Two of these stand upright in the nose of a racing quadcopter and hold its camera between them. We need 4,000 a year.

Measure x forward from the frame's centre and height from the floor's top face. Floor and roof are held 35 mm apart by screwed posts close by. The floor, 2 mm thick, has a slot for you centred on x = 26.3. The roof, 1.5 mm thick, has two, at x = 16.2 and 26.3. All are 5.4 mm long and 1.6 mm wide with full round ends. Nothing may stand proud of the roof by more than 0.3 mm.

The camera's M2 side screws, with 5 mm washers, sit at x = 25.3; pilots want a choice of 13 or 19 mm height. Tilt is set by hand and held by friction. Boards behind reach x = 18 and 20 mm up.

Shaking loads it with about 1.2 N. No separate fasteners, please, and it should insulate.

With no fasteners allowed, floor and roof must do the holding. I rout the plate from 1.5 mm phenolic laminate, which fits the 1.6 mm slots and insulates.

Three tabs, 4.4 mm wide and 1.5 mm high, enter the slots. Half the sheet's thickness off its centreline, a slot is only 4.36 mm long, so the tab's corners wedge in its round ends and take up the play. The shoulders are 35.1 mm apart against a 35 mm gap, so drawing floor and roof onto the posts pinches the plate. A 1.2 mm hole at each tab's inner root clears the corner that a cutter would leave, and the shoulder seats.

The head reaches back to x = 14 to use both roof slots. Below it the back edge slopes forward to about x = 21, which passes over a 20 mm board stack. A window lightens the head.

The pivot holes are 3.2 mm. An M2 screw can sit off centre in them, and its 5 mm washer still covers the hole.

The part in build123d (millimetres):

```python
"""Camera plate. Drawn flat: its Y is the height above the deck. Its tabs locate it, and the top plate presses its shoulders onto the deck."""

from build123d import *

CAGE_T = 1.5  # top and camera plates
LEAD_IN = 0.3  # on the tips of the tabs, to find their slots
CAMERA_FRONT_X = 28.5
CAMERA_HEAD_X, CAMERA_HEAD_H = 14, 30.5
CAMERA_BACK_X, CAMERA_BACK_FROM, CAMERA_BACK_TO, CAMERA_BACK_R = 21.2, 6, 20, 15
CAMERA_FOOT_X = 22
CAMERA_WINDOW = [(26.5, 23.2), (26.5, 32.3), (16, 32.3), (22, 23.2)]
CAMERA_WINDOW_R = 1
PIVOT_X, PIVOT_HEIGHTS = 25.3, (13, 19)
PIVOT_HOLE = 3.2  # for the camera's own M2 side screws on their ISO 7089 washers, 5 across
CAMERA_PINCH = 0.1  # the shoulders stand this much taller than the posts, so that the front screws clamp them
TAB_W, TAB_H = 4.4, 1.5  # the corners of a tab wedge in the round ends of its slot, and leave no play
TAB_RELIEF = 1.2  # drilled between each tab and its shoulder, so that this seats
POST_L = 35
CAMERA_PLATE_H = POST_L + CAMERA_PINCH
REAR_TAB_X = CAMERA_HEAD_X + TAB_W / 2
FRONT_TAB_X = CAMERA_FRONT_X - TAB_W / 2

tabs = [(REAR_TAB_X, CAMERA_PLATE_H), (FRONT_TAB_X, CAMERA_PLATE_H), (FRONT_TAB_X, 0)]
reliefs = [(CAMERA_HEAD_X + TAB_W, CAMERA_PLATE_H), (CAMERA_FRONT_X - TAB_W, CAMERA_PLATE_H), (CAMERA_FRONT_X - TAB_W, 0)]
with BuildPart() as plate:
    with BuildSketch() as side:
        Polygon((CAMERA_FOOT_X, 0), (CAMERA_FRONT_X, 0), (CAMERA_FRONT_X, CAMERA_PLATE_H), (CAMERA_HEAD_X, CAMERA_PLATE_H),
                (CAMERA_HEAD_X, CAMERA_HEAD_H), (CAMERA_BACK_X, CAMERA_BACK_TO), (CAMERA_BACK_X, CAMERA_BACK_FROM), align=None)
        fillet(side.vertices().filter_by_position(Axis.Y, CAMERA_BACK_FROM, CAMERA_BACK_TO), CAMERA_BACK_R)
        with Locations(tabs):
            Rectangle(TAB_W, 2 * TAB_H)
        tips = side.vertices().group_by(Axis.Y)
        chamfer(tips[0] + tips[-1], LEAD_IN)
    extrude(amount=CAGE_T)
    with BuildSketch() as window:
        Polygon(*CAMERA_WINDOW, align=None)
        fillet(window.vertices(), CAMERA_WINDOW_R)
    extrude(amount=CAGE_T, mode=Mode.SUBTRACT)
    with Locations([(PIVOT_X, height) for height in PIVOT_HEIGHTS]):
        Hole(PIVOT_HOLE / 2)
    with Locations(reliefs):
        Hole(TAB_RELIEF / 2)

result = plate.part
```
